The hand of a greeting robot is a hollow, flattened egg with an oval opening, through which the arm's screws are reached. Design the lid. It should look like part of the hand, come off a few times in the robot's life without a screwdriver's marks, and stay on when the arm waves or a child slaps it.

Along the hand, from the arm's end, the half width is 70 mm at -10, 79 at 50, 83 at 108, 79 at 160 and 67 at 205. Sections are ellipses, and the half thickness is 0.65 of the half width. The oval recess is centred at 89 on the outer face. It is 106 mm wide, 134 long and 1.75 deep. A 7 mm ledge runs round inside it and leaves an opening of 92 x 120. The ledge's inner edge lies 3.2 mm under the skin.

The hand is hollow behind it: allow 20 mm of depth under the ledge. Two per robot, 100 a year, painted.

The lid continues a doubly curved skin and holds itself, so I print it in PA12 with its clips in one piece. Screws would show, and glue would not open again.

It is 1.75 mm thick, to lie flush in the recess, with 0.3 mm of gap all round.

Four clips, 14 mm wide, sit at the ends of the oval's two axes. A short straight clip would be stiff, so each goes 18 mm in, folds back and ends in a barb just under the ledge. The returning arm is about 14.5 mm long and 2.2 thick. Its barb stands 0.6 mm past the opening's edge, which strains the arm by 1.5 x 2.2 x 0.6 / 14.5^2 = 0.9 percent. Printed nylon takes that many times.

The barb's holding face lies 25 degrees to the pull, so it lets go when levered. A notch in the lid's edge is no help: it ends on the ledge, on which the lid lies flat, so a blade finds nothing to lift and only scars the edge. So a slot goes through the lid, 8 mm across the hand and 2 mm high, 46 mm below the oval's centre and so just inside the lower clip. A hook of 1.5 mm wire with a 6 mm toe goes in there, takes a quarter turn toward the arm, since the clip stands only 5 mm away on the other side, and pulls the lid off from behind.

The part in FreeCAD (millimetres):

```python
"""Paddle cover."""

import math

import FreeCAD as App
import Part
from FreeCAD import Vector

BOND = 0.15
PADDLE_FLAT = 0.65
PADDLE_WALL = 1.6
COVER_WALL = 1.6
PADDLE_ROWS = [(-70, 56), (-10, 70), (50, 79), (108, 83), (160, 79), (205, 67), (240, 46), (265, 0)]  # along the paddle, half width
OVAL_AT, OVAL_HALF = 89, (53, 67)
FAR = 600


def steps(first, last, step):
    count = max(round(abs((last - first) / step)), 3)
    return [first + (last - first) * k / count for k in range(count + 1)]


LEDGE, CLIP_WIDTH = 7, 14  # under the covers
COVER_CLIP = [(-8.8, 8), (-8.8, -18), (-4, -18), (0.6, -1.6), (-0.3, 0.35), (-2.2, 0.35), (-1.8, -1.6), (-5.6, -15.8), (-6.6, -15.8), (-6.6, 8)]  # from the ledge's lower edge; the barb lies 25 degrees to the pull
HOOK_SLOT, HOOK_SLOT_DROP = (8, 2), 46  # its size across and along the hand, and how far it lies below the oval's centre


def smooth_edge(points, start, end):
    """A cubic spline through the points, with these derivatives at its ends and the chord length as its parameter."""
    spans = [(b - a).Length for a, b in zip(points, points[1:])]
    chords = [(b - a) * (1 / span) for a, b, span in zip(points, points[1:], spans)]
    slopes = [start] + chords[1:] + [end]
    for _ in range(60):  # settles where the curvature is continuous
        for i in range(1, len(points) - 1):
            before, after = spans[i - 1], spans[i]
            total = (chords[i - 1] * 3 - slopes[i - 1]) * after + (chords[i] * 3 - slopes[i + 1]) * before
            slopes[i] = total * (0.5 / (before + after))
    poles, knots = [points[0]], [0.0]
    for i, span in enumerate(spans):
        poles += [points[i] + slopes[i] * (span / 3), points[i + 1] - slopes[i + 1] * (span / 3), points[i + 1]]
        knots.append(knots[-1] + span)
    curve = Part.BSplineCurve()
    curve.buildFromPolesMultsKnots(poles, [4] + [3] * (len(points) - 2) + [4], knots, False, 3)
    return curve.toShape()


def paddle_body(depth=0):
    """The paddle's egg, that far under its skin."""
    widest = max(r for _, r in PADDLE_ROWS)
    outline = smooth_edge([Vector(r, -s, 0) for s, r in PADDLE_ROWS], Vector(0.25, -1, 0), Vector(-1, 0, 0))
    sections = []
    for t in steps(0, 0.992, 1 / 24):
        at = outline.getParameterByLength(t * outline.Length)
        point, slope = outline.valueAt(at), outline.tangentAt(at)
        radius = point.x + depth * slope.y
        center = Vector(0, 0, point.y - depth * slope.x)
        ellipse = Part.Ellipse(center, radius, radius * (widest * PADDLE_FLAT - depth) / (widest - depth))
        sections.append(Part.Wire(ellipse.toShape()))
    return Part.makeLoft(sections, True, False, False, 8)


def oval_zone(grow=0):
    center = Vector(0, 15, -OVAL_AT)
    ellipse = Part.Ellipse(center + Vector(0, 0, OVAL_HALF[1] + grow), center + Vector(OVAL_HALF[0] + grow, 0, 0), center)
    return Part.Face(Part.Wire(ellipse.toShape())).extrude(Vector(0, 60, 0))


def make_paddle_cover():
    """Snaps into the opening of the paddle, the robot's hand, through which the arm's screws are reached. z runs toward the arm, so the brief's distances along the hand are -z here; y runs outward. A wire hook, turned toward the arm behind the slot, pulls it off."""
    wide, long = (half - LEDGE for half in OVAL_HALF)
    up = Vector(0, 1, 0)
    cover = paddle_body().common(oval_zone(-0.3))
    cover = cover.cut(paddle_body(COVER_WALL + BOND))
    slot_corner = Vector(-HOOK_SLOT[0] / 2, -FAR / 2, -OVAL_AT - HOOK_SLOT_DROP - HOOK_SLOT[1] / 2)
    cover = cover.cut(Part.makeBox(HOOK_SLOT[0], FAR, HOOK_SLOT[1], slot_corner))

    ledge_body = paddle_body(PADDLE_WALL + COVER_WALL)
    clip_limit = paddle_body(COVER_WALL / 2)
    clips = []
    for out in (Vector(wide, 0, 0), Vector(-wide, 0, 0), Vector(0, 0, long), Vector(0, 0, -long)):  # four clips
        radius = (wide * long) ** 2 / out.Length**3
        arc = math.degrees(CLIP_WIDTH / radius)
        start = out - Vector(0, 0, OVAL_AT)
        inside = Part.makeLine(start, start + up * FAR).common(ledge_body)
        edge = max((vertex.Point for vertex in inside.Vertexes), key=lambda point: point.y)
        direction = out * (1 / out.Length)
        points = [edge + direction * x + up * y for x, y in COVER_CLIP]
        profile = Part.Face(Part.makePolygon(points + points[:1]))
        axis = edge - direction * radius
        clip = profile.revolve(axis, up, arc)
        clip.rotate(axis, up, -arc / 2)
        clips.append(clip.common(clip_limit))
    return cover.multiFuse(clips)


result = make_paddle_cover()
Part.show(result)
```
